- Carries a finger's push from a flooded rubber cover to a dry switch.
- Datum: the housing's outer face, on the button's axis; up is outward.
- Housing: a 4.2 mm hole through the face. On the face stands a gland with 6.5 mm bore, 9.4 mm outside and 2.8 mm high. A 4 x 1.5 mm O-ring lies at its foot.
- Switch: stem top 3.1 mm below the face, closes after 0.25 mm with 2.6 N. It must not be touched at rest. Its board can give 0.5 mm under a hard push.
- Cover: a pocket 13.8 mm across from 4.0 to 5.8 mm up, with an 11.4 mm mouth below. It also pulls the part back.
- Depth 3 m must not press the switch, and a hard push needs a firm stop.
- Chlorinated water outside.
- Annual need: 30,000.

Water pushes only on the pin's own section. At 4 mm across and 3 m depth that is 12.6 mm² x 0.029 = 0.4 N, far below the switch's 2.6 N.

The pin's tip ends 2.6 mm below the face, 0.5 mm short of the switch, so 0.75 mm of travel closes it. The head is 13.8 mm across and snaps into the cover's pocket, which draws the pin back through the O-ring. Its underside stands 1.2 mm above the gland. Under a hard push the switch's board gives by 0.45 mm, and then the head lands there.

Between pin and head a 6 mm neck dips into the gland as the button goes down. It stays clear of the O-ring even at the stop.

A 2 mm hole from the top cores the thick middle and stops short of the pin's lower end, so no water gets through. The tip is chamfered to enter the O-ring without cutting it. Injection moulded ABS is enough; the mould parts at the head's rim, away from the sealing surface.

The model, in CadQuery:

```python
"""Button plunger. Its pin passes an O-ring to the dry switch; 3 m of water press on it with 0.4 N. The lamp board's arm gives under a hard push, until the head lands on the gland."""

import cadquery as cq

BOARD_T = 1.6
HOUSING_TOP = 215
LAMP_BOARD_Z = 206
SWITCH_H = 4.3
PLUNGER_D = 4
GLAND_H = 2.8
PLUNGER_PLAY, PLUNGER_STOP = 0.5, 1.2  # from its tip to the switch, and from its head to the gland
HEAD_R = 6.9
HEAD_Z = GLAND_H + PLUNGER_STOP
HEAD_TOP = 5.8


def turned(profile):
    """A profile of (radius, z) revolved about z."""
    return cq.Workplane("XZ").polyline(profile).close().revolve(360, (0, 0, 0), (0, 1, 0))


tip, pin, shoulder = LAMP_BOARD_Z + BOARD_T + SWITCH_H + PLUNGER_PLAY - HOUSING_TOP, PLUNGER_D / 2, GLAND_H + 0.2

result = turned([(0, tip), (pin - 0.4, tip), (pin, tip + 0.6), (pin, shoulder), (3, shoulder), (3.05, HEAD_Z), (HEAD_R, HEAD_Z), (HEAD_R, HEAD_TOP - 0.4), (HEAD_R - 0.4, HEAD_TOP),
                 (1.1, HEAD_TOP), (1, 0), (0, 0)])
```
